Service cover on the underside of a robot's cast forearm. Behind it lie the plugs of two motors.

Positions in mm from the middle of the opening, x along the arm:
- Opening: 176 by 68, with fully round ends.
- Flat seat round it: 212 by 104, also with round ends.
- M5 threads in the seat at (±97, 0) and (±42, ±43).
- A foam seal lies between; steel washers at the screws hold the gap at 1 mm.
- Cover and screw heads together may stand 8 off the seat.
- It moves with the arm, so keep it light. It carries nothing but the seal's pressure.
- Rain and dust, IP65; painted like the arm.
- 40 needed each year.

Only the foam pushes on this cover, so the question is how thin it can be and still press evenly. The screws are at most 84 mm apart, and 2 mm aluminium stays flat enough over that distance for soft foam. It weighs about 100 g.

I use 5052 sheet, which resists weather where the paint gets chipped. The shape is a plain oblong, 210 by 102 mm with round ends, 1 mm inside the seat's edge all round. It overlaps the opening by 17 mm, room for the foam on both sides of the screws.

Six 5.5 mm holes match the threads. Button heads on the flat sheet end 1 + 2 + 2.75 = 5.75 mm above the seat, so no countersinks or dished rim are needed. The part is laser cut in one pass and painted.

The model, in CadQuery:

```python
"""Forearm hatch."""

import math
import cadquery as cq

ARM_COVER_T = 2
HATCH_SIZE = (210, 102)
CLEARANCE = {3: 3.4, 4: 4.5, 5: 5.5, 6: 6.6, 8: 9, 10: 11, 12: 13.5, 16: 17.5}


def polar(radius, angle):
    return radius * math.cos(math.radians(angle)), radius * math.sin(math.radians(angle))


def bolt_circle(d, count, start=0):
    return [polar(d / 2, start + 360 * k / count) for k in range(count)]


def grid(across, along, centre=(0, 0)):
    return [(centre[0] + i * across / 2, centre[1] + j * along / 2) for i, j in ((1, 1), (-1, 1), (-1, -1), (1, -1))]


HATCH_SCREWS = bolt_circle(HATCH_SIZE[0] - 16, 2) + grid(84, HATCH_SIZE[1] - 16)

thickness = ARM_COVER_T

plate = (
    cq.Workplane("XY")
    .slot2D(*HATCH_SIZE)
    .extrude(thickness)
    .faces(">Z")
    .workplane(origin=(0, 0, thickness))
    .pushPoints(HATCH_SCREWS)
    .hole(CLEARANCE[5])
)

result = plate
```
